- Lid of a vacuum gate valve, carrying the linkage below and the air cylinder above. Datum: centre of its underside, x to the right.
- Body flange, 90 x 55 mm, 0.2 mm below: recess 69.5 x 32 mm, R8, 1.2 mm deep; sealing ridge on a 63.5 x 26 mm line, tip 0.65 mm deep. A 2 mm copper gasket lies between.
- Ten M6 screws from below: x 0 and ±29.5 at y ±21; x ±39 at y ±10. Those at x 0 and −29.5 continue upward to hold the cylinder's neck, which pulls up with 737 N.
- Linkage anchor: foot 7.9 x 15.9 mm at x −24, top at 6 mm height, pulled down with 623 N.
- Bellows tube: 29.9 mm outside, at x −12.5, lower end at 7.5 mm. An 11 mm stem fork passes inside.
- The open linkage, 10 mm thick, rises 5.4 mm at x −8 and up to 4 mm from x −1 to 28.
- 1e-10 mbar below, 200 °C bake; 400 a year.

Everything that moves hangs from this plate, so the mechanism lifts out with it. It is milled from 304L plate, 90 x 55 x 11 mm, to match the body flange. Anchor and tube are vacuum brazed into it, and the sealing ridge is cut afterwards.

Thickness follows from two sockets that overlap in plan. The anchor's is 6 mm deep from below and the tube's 3.5 mm from above, so 11 mm leaves 1.5 mm of metal between them.

An 18 x 13 mm opening lets the stem fork through with 1 mm at each side. To its right, the lever needs room outside the tube, where a through slot would open to the air. There I sink a pocket 5 mm deep, which leaves a 6 mm roof. It ends at x 30, 2 mm beyond the linkage.

The M6 threads go right through and lie outside the seal, so they trap no gas in the vacuum. A 2 mm groove leads from the recess to the plate's edge for the helium test.

The model, in build123d:

```python
"""Bonnet."""

from functools import cache
from math import radians, tan
from build123d import *

EDGE = 0.4
KNIFE_DEPTH = 0.65
PLATE_W = 90
PLATE_D = 55
PLATE_T = 11
PLATE_R = 5
BOLT_PITCH, BOLT_Y, END_BOLT_X, END_BOLT_Y, BOLT_SINK = 29.5, 21, 39, 10, 7.5
NECK_BOLTS = [(x, y) for x in (-BOLT_PITCH, 0) for y in (-BOLT_Y, BOLT_Y)]
SHORT_BOLTS = [(BOLT_PITCH, -BOLT_Y), (BOLT_PITCH, BOLT_Y)] + [(x, y) for x in (-END_BOLT_X, END_BOLT_X) for y in (-END_BOLT_Y, END_BOLT_Y)]
RECESS_W, RECESS_D, RECESS_R, RECESS_DEPTH, LEAK_W = 69.5, 32, 8, 1.2, 2
RIDGE_INSET, RIDGE_LAND, RIDGE_FLANK = 3, 0.2, 60
RIDGE_H = RECESS_DEPTH - KNIFE_DEPTH
RIDGE_FOOT = RIDGE_LAND / 2 + RIDGE_H / tan(radians(RIDGE_FLANK))
AXIS_X = -12.5
EYE_R = 4
ANCHOR_X = -24
ANCHOR_W, ANCHOR_D, ANCHOR_R, ANCHOR_SOCKET = 2 * EYE_R, 16, 3, 6
STEM_WAY_X, STEM_WAY_W, STEM_WAY_D, LEVER_WAY_END, LEVER_WAY_DEPTH, WAY_R = -10, 18, 13, 30, 5, 4.5
TUBE_D = 30
TUBE_SOCKET = 3.5


def rounded(width, depth, radius, at=(0, 0)):
    with BuildSketch() as outline:
        with Locations(at):
            RectangleRounded(width, depth, radius)
    return outline.sketch


def seal_line(inset):
    """A line of the bonnet seal, so far inside the wall of its recess."""
    return rounded(RECESS_W - 2 * inset, RECESS_D - 2 * inset, RECESS_R - inset)


@cache
def seal_ridge():
    """The sealing ridge, with its tip on z = 0."""
    with BuildPart() as ridge:
        with BuildSketch(Plane.XZ):
            with Locations((RECESS_W / 2 - RIDGE_INSET, 0)):
                Trapezoid(2 * RIDGE_FOOT, RIDGE_H, RIDGE_FLANK, align=(Align.CENTER, Align.MAX))
        sweep(path=seal_line(RIDGE_INSET).wire())
    return ridge.part


@cache
def seal_recess():
    """What is cut from a face on z = 0 to leave the recess, its ridge and the groove for the helium test."""
    with BuildPart() as recess:
        extrude(seal_line(0), -RECESS_DEPTH)
        Box(PLATE_W / 2, LEAK_W, KNIFE_DEPTH, align=(Align.MAX, Align.CENTER, Align.MAX))
        add(Pos(Z=-KNIFE_DEPTH) * seal_ridge(), mode=Mode.SUBTRACT)
    return recess.part


def stem_way():
    return rounded(STEM_WAY_W, STEM_WAY_D, WAY_R, (STEM_WAY_X, 0))


def lever_way():
    left, right = STEM_WAY_X - STEM_WAY_W / 2, LEVER_WAY_END
    return rounded(right - left, STEM_WAY_D, WAY_R, ((left + right) / 2, 0))


def anchor_outline(play=0):
    """Oblong, so that the socket keys the anchor in the linkage's plane."""
    return rounded(ANCHOR_W - play, ANCHOR_D - play, ANCHOR_R - play / 2)


with BuildPart() as bonnet:
    extrude(rounded(PLATE_W, PLATE_D, PLATE_R), PLATE_T)
    chamfer(bonnet.edges().filter_by(Plane.XY), EDGE)
    add(Rot(X=180) * seal_recess(), mode=Mode.SUBTRACT)
    extrude(stem_way(), PLATE_T, mode=Mode.SUBTRACT)
    extrude(lever_way(), LEVER_WAY_DEPTH, mode=Mode.SUBTRACT)
    extrude(Pos(X=ANCHOR_X) * anchor_outline(), ANCHOR_SOCKET, mode=Mode.SUBTRACT)
    with Locations((AXIS_X, 0, PLATE_T)):
        Hole(TUBE_D / 2, TUBE_SOCKET)
    with Locations(*[(x, y, PLATE_T) for x, y in NECK_BOLTS + SHORT_BOLTS]):
        CounterSinkHole(6 / 2, BOLT_SINK / 2, counter_sink_angle=90)

result = bonnet.part
```
